An acetal pinion needs a bearing where it leaves a pool cleaner's hull, and the same part has to line up the hull with the sealed motor box behind it. Outward from the hull's pad, the hull has an 18.5 mm bore from about −4 to 0 mm, with a keyway 3.3 mm wide and 1.4 mm deep, and the box has an 18.28 mm bore from −13 to −10.5 mm, with a shaft seal directly behind; the pinion's journal tapers from 14 mm at 4.6 mm, where the teeth start, to 13.65 mm at −12.2 mm. It turns at 154 rpm in chlorinated water, with up to 84 N across it at 9.2 mm, and 60,000 bushes are needed each year.

The tooth load sits outside the hull, so length matters more than diameter here. I run the bush from 0.2 mm short of the seal to 0.3 mm short of the teeth, about 17 mm in all. With 84 N at 13.1 mm from the middle of the length that bears, the edge pressure comes to about 2.4 MPa.

HDPE runs wet against acetal without grease. The bore follows the journal's taper with 0.22 mm of play on the diameter.

Outside, it fits both bores with about 0.2 mm of play, and so sets hull and box in line. A 22 mm flange stops it against the pad, and a lug in the keyway stops it turning. The pinion's teeth then keep it in, so it needs no fastening. The wall is about 2 mm throughout, and the outside tapers both ways from the flange for the mould.

The part in build123d (millimetres):

```python
"""Drive bush."""

import math
from functools import cache
from build123d import *

DRAFT, LEAST = 1, 0.6  # degrees: usual, and on ribs, bores and deep cores
GAP = 0.3  # between mouldings that meet
PAD_X = 122
FLANGE = 1.2
SEAT_PLAY = 0.2
RUN_PLAY = 0.22
GEAR_Z = (4.6, 12.6)
JOURNAL_D = 14
SLEEVE_BUSH_D = 18.5
BUSH_LUG = (1.2, 3)
SHAFT_D = 8
DRIVE_SEAL = (SHAFT_D, 16, 5)
SEAL_X = 104


def slope(degrees):
    return math.tan(math.radians(degrees))


def corners(points):
    """Each corner (x, y[, radius]) of a closed outline, with the unit vectors to the corner before and after it."""
    spots = [Vector(p[0], p[1]) for p in points]
    for k, p in enumerate(points):
        yield spots[k], (spots[k - 1] - spots[k]).normalized(), (spots[(k + 1) % len(spots)] - spots[k]).normalized(), p[2] if len(p) > 2 else 0


def wire(points, plane=Plane.XY):
    """The closed outline through these corners, rounded where a corner has a radius."""
    ends = []
    for at, back, on, radius in corners(points):
        half = math.radians(back.get_angle(on)) / 2
        run, inward = radius / math.tan(half), (back + on).normalized() if radius else back
        ends.append((at + back * run, at + inward * (radius / math.sin(half) - radius), at + on * run, radius))
    edges = []
    for (first, middle, last, radius), following in zip(ends, ends[1:] + ends[:1]):
        if radius:
            edges.append(Edge.make_three_point_arc(first, middle, last))
        edges.append(Edge.make_line(last, following[0]))
    return plane * Wire(edges)


def inset(points, by):
    """The same outline drawn smaller all round."""
    hand = math.copysign(1, sum(a[0] * b[1] - a[1] * b[0] for a, b in zip(points, points[1:] + points[:1])))
    moved = []
    for at, back, on, radius in corners(points):
        before, after = Vector(back.Y, -back.X) * hand, Vector(-on.Y, on.X) * hand
        to = at + (before + after) * (by / (1 + before.dot(after)))
        convex = math.copysign(1, on.cross(back).Z * hand)
        moved.append((to.X, to.Y, max(radius - by * convex, 0.4) if radius else 0))
    return moved


def oblong(x, y, long, wide, radius=0):
    return [(x + a * long / 2, y + b * wide / 2, radius) for a, b in ((1, -1), (1, 1), (-1, 1), (-1, -1))]


def drafted(points, z0, z1, draft=DRAFT, plane=Plane.XY):
    """A prism that has this outline at z0 and narrows by the draft toward z1."""
    if not draft:
        return Solid.extrude(Face(wire(points, plane.offset(z0))), plane.z_dir * (z1 - z0))
    return Solid.make_loft([wire(points, plane.offset(z0)), wire(inset(points, abs(z1 - z0) * slope(draft)), plane.offset(z1))], ruled=True)


def journal_r(z, draft=LEAST):
    return JOURNAL_D / 2 - (GEAR_Z[0] - z) * slope(draft)


DRIVE_BUSH_Z = (SEAL_X + DRIVE_SEAL[2] + 0.2 - PAD_X, GEAR_Z[0] - GAP)


def drive_bush_r(z):
    return (SLEEVE_BUSH_D - SEAT_PLAY) / 2 - abs(z) * slope(LEAST)


@cache
def make_drive_bush():
    """Goes through the chassis into the box's boss, and so sets the two in line; it carries the drive pinion over 15.4. z = 0 under the flange."""
    (start, end), r, bore = DRIVE_BUSH_Z, drive_bush_r, lambda z: journal_r(z) + RUN_PLAY / 2
    with BuildPart() as bush:
        with BuildSketch(Plane.XZ):
            Polygon((bore(start), start), (r(start) - 0.5, start), (r(start + 0.5), start + 0.5), (r(0), 0), (11, 0), (11, FLANGE), (r(FLANGE), FLANGE), (r(end), end),
                    (bore(end) + 0.5, end), (bore(end - 0.5), end - 0.5), align=None)
        revolve(axis=Axis.Z)
        add(drafted(oblong(r(0), 0, 2 * BUSH_LUG[0], BUSH_LUG[1]), 0, -2.5))
    return bush.part


result = make_drive_bush()
```
